Needed: 30 a year of the piece that holds a worm gearmotor beside a saddle, so that its pinion drives a boom's rack. From the pinion's axis, the saddle's M8 threads lie 235 and 375 mm along and 7 and 33 mm up. The gearbox bolts on from behind with M6 at 35 mm either side, 35 mm up and 63 mm down; its 30 mm hub stands 3.5 mm proud. Three switches need M4 pairs at -50, 50 and 90 mm along, 8 and 23 mm up. The teeth push with up to 2.0 kN along the boom and, at 20° of pressure angle, 0.73 kN up, 40 mm in front of the saddle's face and 20 mm below the axis. The mesh must be adjustable in height. A rail passes 12.5 mm in front of that face, 58 to 78 mm below the axis, and bearing blocks fill the space from 221 mm along, up to 46 mm below the axis.

A single flat plate reaches from saddle to gearbox. The rail allows less than 12.5 mm of thickness; 10 mm leaves 2.5 mm free at rest.

The tooth force acts 35 mm in front of the plate's middle and bends it with 2.0 kN x 35 mm = 70 N m. The arm is 83 mm high. Through the first pair of slots 57 mm remain, and 70,000 / (57 x 10² / 6) = 74 MPa. Edgewise, 0.73 kN x 235 mm + 2.0 kN x 23 mm = 218 N m on a modulus of 8,100 mm³ add 27 MPa. That makes 101 MPa, well inside S235.

The arm also gives. Over the 185 mm between the gearbox and the first screws it bends by 70,000 x 185 / (210,000 x 83 x 10³ / 12) = 0.0089 rad. The head's far edge lies 205 mm from the middle of that length and swings 1.8 mm towards the rail; the upward push twists it 0.2 mm more. At full force about 0.5 mm stays free.

The head goes down to 75 mm below the axis for the lower gearbox screws. The arm stops at 33 mm below, clear of the bearing blocks, which makes the L shape.

Four upright slots, 13 x 9 mm, let the M8 screws shift 2.5 mm each way to set the mesh. A 36 mm hole clears the hub. Everything else is a tapped hole, with a core of 3.3 or 5 mm, too narrow to laser cleanly in 10 mm steel. So the plate is laser-cut, drilled and tapped in a jig, and blackened.

The part in CadQuery (millimetres):

```python
"""Motor plate. The slots set the mesh of the pinion."""

import cadquery as cq

CLEAR = {3: 3.4, 4: 4.5, 5: 5.5, 6: 6.6, 8: 9, 10: 11, 12: 13.5, 16: 18}


def corners(x, y, centre=(0, 0)):
    return [(centre[0] + a * x, centre[1] + b * y) for a in (-1, 1) for b in (-1, 1)]


HUB_D = 30
CASE_BOLTS = [(x, y) for x in (-35, 63) for y in (-35, 35)]
MOTOR_PLATE_T, MOTOR_PLATE_HEAD, MOTOR_PLATE_ARM = 10, (62, -75, 50), (400, -33)
MOTOR_PLATE_SLOTS = corners(70, 13, (305, 20))
BOOM_SWITCH_US = (-50, 50, 90)
BOOM_SWITCH_V = 12
BOOM_SWITCH_HOLES = [(0, -4), (0, 11)]

(half, low, high), (reach, arm) = MOTOR_PLATE_HEAD, MOTOR_PLATE_ARM
plate = (
    cq.Workplane("XY")
    .polyline([(-half, low), (half, low), (half, arm), (reach, arm), (reach, high), (-half, high)])
    .close()
    .extrude(MOTOR_PLATE_T)
)
plate = plate.edges("|Z").edges("<X or >X or <Y").fillet(8)
plate = plate.edges("|Z").edges(cq.selectors.NearestToPointSelector((half, arm, MOTOR_PLATE_T / 2))).fillet(12)

plate = (
    plate.faces(">Z")
    .workplane(origin=(0, 0, MOTOR_PLATE_T))
    .hole(HUB_D + 6)
    .pushPoints([(y, -x) for x, y in CASE_BOLTS])
    .hole(6)
    .pushPoints([(along + u, BOOM_SWITCH_V + v) for along in BOOM_SWITCH_US for u, v in BOOM_SWITCH_HOLES])
    .hole(4)
    .pushPoints(MOTOR_PLATE_SLOTS)
    .slot2D(13, CLEAR[8], 90)
    .cutThruAll()
)

result = plate
```
